- Top plate of a gas cabinet's exhaust chamber: carries fan, gas detector and duct collar, and keeps fingers out of the fan from the duct side.
- Datum: the fan's axis; front is toward the doors.
- Fan: 0.3 kg, hung below by four M4 screws on a 105 square. Bore 115.6, hub 54. The blades' top edges lie 8.2 below the fan's seat.
- Duct collar: welded on top, 124 outside, 122 inside, on the axis.
- Chamber walls: 152 × 252 outside (across × deep), centred 40 to the front, welded below.
- Detector: 0.18 kg, M20 neck, 115 to the front. Cable gland M12: 115 to the front, 45 right. Cable tie stud M4: 148 to the front, 70 right.
- ISO 13857 asks 10 mm to the blades behind slots up to 6 wide.
- 60 m³/h of air with traces of methane or hydrogen; no other path to the electrics above.
- 400 a year.

Finger guarding decides the thickness. Behind 6 mm slots the blades must be 10 mm away, and the fan itself gives only 8.2. A 2 mm plate brings it to 10.2 mm; 1 mm would leave 9.2 and fail. The margin is thin, so it has to be measured.

Cutting the grille into the plate saves a separate guard. Thirteen slots at 8.5 mm pitch fill the fan's bore and leave 2.5 mm bars. Outside the fan's hub they open about 5500 mm², so 60 m³/h leaves at 60 / 3600 / 0.0055 = 3.0 m/s.

The plate is 160 × 260 mm, 4 mm beyond the chamber walls all round, which gives the weld a ledge. The fan's screws enter press-in nuts, whose holes lie outside the collar. The detector gets a 20.4 mm hole, the gland 12.2 mm and the tie stud 4 mm; each is closed by the part it holds.

It is a flat laser-cut blank of DC01, welded to walls and collar before powder coating.

The model, in OpenSCAD:

```openscad
// Collar flange. The fan box's top.
// The origin is on the plate's underside, 330 in front of the fan's axis; x points right, y to the rear.

$fn = 96;

MID = 2;  // sheet thickness
SMALL_CLINCH_HOLE = 5.4;
GLAND_HOLE = 12.2;
SIDES = [-1, 1];
FAN_AT = [0, 330];
FAN_PITCH = 105;
FAN_BORE = 115.6;
FAN_HOLES = [for (s = SIDES, t = SIDES) [s * FAN_PITCH / 2, t * FAN_PITCH / 2]];
GRILLE_SLOT = 6;  // keeps fingers out of the fan
GRILLE_PITCH = 8.5;
BOX_Y = 290;
BOX_W = 150;
BOX_D = 250;
BOX_R = 10;
BOX_RIM = 5;
DETECTOR_AT = [0, 215];
GLAND_AT = [45, 215];
TIE_ARM = 13;
TIE_STUD = 4;
FLANGE_TIE = [70, 195];  // on the fan box's top (x, y)

module outline() {
    translate([0, BOX_Y])
        offset(r = BOX_R + BOX_RIM)
            square([BOX_W - 2 * BOX_R, BOX_D - 2 * BOX_R], center = true);
}

// Holes through the sheet.
module pierce(d, points) {
    for (p = points)
        translate(p) circle(d = d);
}

module grille() {
    for (row = [-6:6]) {
        length = round(2 * sqrt(pow((FAN_BORE - GRILLE_SLOT) / 2, 2) - pow(row * GRILLE_PITCH, 2)));
        translate([0, row * GRILLE_PITCH])
            hull()
                for (s = SIDES)
                    translate([s * length / 2, 0]) circle(d = GRILLE_SLOT);
    }
}

module flange() {
    linear_extrude(MID)
        difference() {
            outline();
            translate(FAN_AT) {
                grille();
                pierce(SMALL_CLINCH_HOLE, FAN_HOLES);
            }
            pierce(20.4, [DETECTOR_AT]);  // M20 x 1.5 detector port
            pierce(GLAND_HOLE, [GLAND_AT]);
            pierce(TIE_STUD, [FLANGE_TIE - [0, TIE_ARM]]);
        }
}

flange();
```
